- Finishes the underside of a monitor mast's mounting, where three screw heads, a 20 mm cable hole and the 14 mm wide cable slot leading to it would otherwise show.
- Datum: mast axis at the flat seat under the mounting, z down.
- The seat is round, 57.15 mm across, cut off by an upright wall of the mast's foot at x = −20. The wall reaches 20 mm down. The cable slot cuts through it over that whole height, from 5 to 22 mm to one side of the mast axis.
- Three M6 cap screw heads, 10 mm across and 6 mm high, stand down from the seat on a 44.5 mm circle, at 0°, 110° and 250° from x.
- The mounting sweeps over a deck that lies 30 mm below the seat.
- Hands and sleeves may brush it; no other load. Wiped daily.
- 60 a year.

The heel continues the mast's 57.15 mm round downward for 19 mm. It ends 1 mm above the foot's lower edge and 11 mm above the deck, so it cannot scrape.

Its lower edge has a 14 mm radius, since this end sweeps past hands at deck height. One side is cut flat 0.3 mm from the foot's wall.

Three wells, 10.6 mm wide and 6.5 mm deep, clear the screw heads by 0.3 mm at the side and 0.5 mm below. They leave only about 1 mm of wall outside. That is the thinnest place, acceptable because the part carries nothing and is backed by the screw heads.

The middle stays solid and closes the cable hole. The flat alone would not quite hide the slot: beside it, the slot's mouth in the wall would stay open by 1.6 mm at the seat and by 10 mm at 16 mm further down, where the lower radius draws back. So a tongue 13.4 mm wide, as high as the heel, reaches 5 mm into the slot, with 0.3 mm of play on each side. Its outer face lies in line with the flat, and no gap over 1 mm is left. The slot is open below, so the tongue slides up into it as the heel is fitted; the cable keeps its way above the seat. PA12 printed from powder makes the wells, the tongue and the round in one go, and paint matches it to the mast. The flat top is bonded to the seat.

The model, in FreeCAD:

```python
"""Mast heel. Rounds off the mast's lower end and hides its screws. Here z points up from the floor, and the seat is at z = 726."""

import math
import FreeCAD as App
import Part
from FreeCAD import Vector


def sin(a):
    return math.sin(math.radians(a))


def cos(a):
    return math.cos(math.radians(a))


def polar(r, a):
    return r * cos(a), r * sin(a)


FOOT_Z = 706
HEEL_Z = 726
MAST_D = 57.15
MAST_FLAT = 19
MAST_SCREWS = (44.5, (0, 110, 250))
MAST_AT = (135, -93)  # from the axis on which the foot turns; the cable slot runs from there to the mast
SLOT_TONGUE = (13.4, 5)  # width, reach into the slot


def block(x0, x1, y0, y1, z0, z1):
    return Part.makeBox(x1 - x0, y1 - y0, z1 - z0, Vector(x0, y0, z0))


def pegs(places, z, d, height):
    return [Part.makeCylinder(d / 2, height, Vector(x, y, z)) for x, y in places]


def mast_screws():
    return [polar(MAST_SCREWS[0] / 2, turn) for turn in MAST_SCREWS[1]]


heel = Part.makeCylinder(MAST_D / 2, HEEL_Z - FOOT_Z - 1, Vector(0, 0, FOOT_Z + 1))
heel = heel.makeFillet(14, [min(heel.Edges, key=lambda e: e.CenterOfMass.z)])
heel = heel.cut(block(-MAST_D, 0.3 - MAST_FLAT - 1, -MAST_D, MAST_D, FOOT_Z, HEEL_Z + 1))

# The tongue closes the slot's mouth in the foot's wall. It starts at the flat and follows the slot
near, far, slope = 0.3 - MAST_FLAT - 1, -MAST_FLAT - 1 - SLOT_TONGUE[1], MAST_AT[1] / MAST_AT[0]
half = SLOT_TONGUE[0] / 2 * math.hypot(1, slope)
corners = [
    Vector(far, far * slope - half, FOOT_Z + 1),
    Vector(near, near * slope - half, FOOT_Z + 1),
    Vector(near, near * slope + half, FOOT_Z + 1),
    Vector(far, far * slope + half, FOOT_Z + 1),
]
tongue = Part.Face(Part.makePolygon(corners + corners[:1])).extrude(Vector(0, 0, HEEL_Z - FOOT_Z - 1))
heel = heel.fuse(tongue).removeSplitter()

heel = heel.cut(pegs(mast_screws(), HEEL_Z - 6.5, 10.6, 6.5))

result = heel
Part.show(result)
```
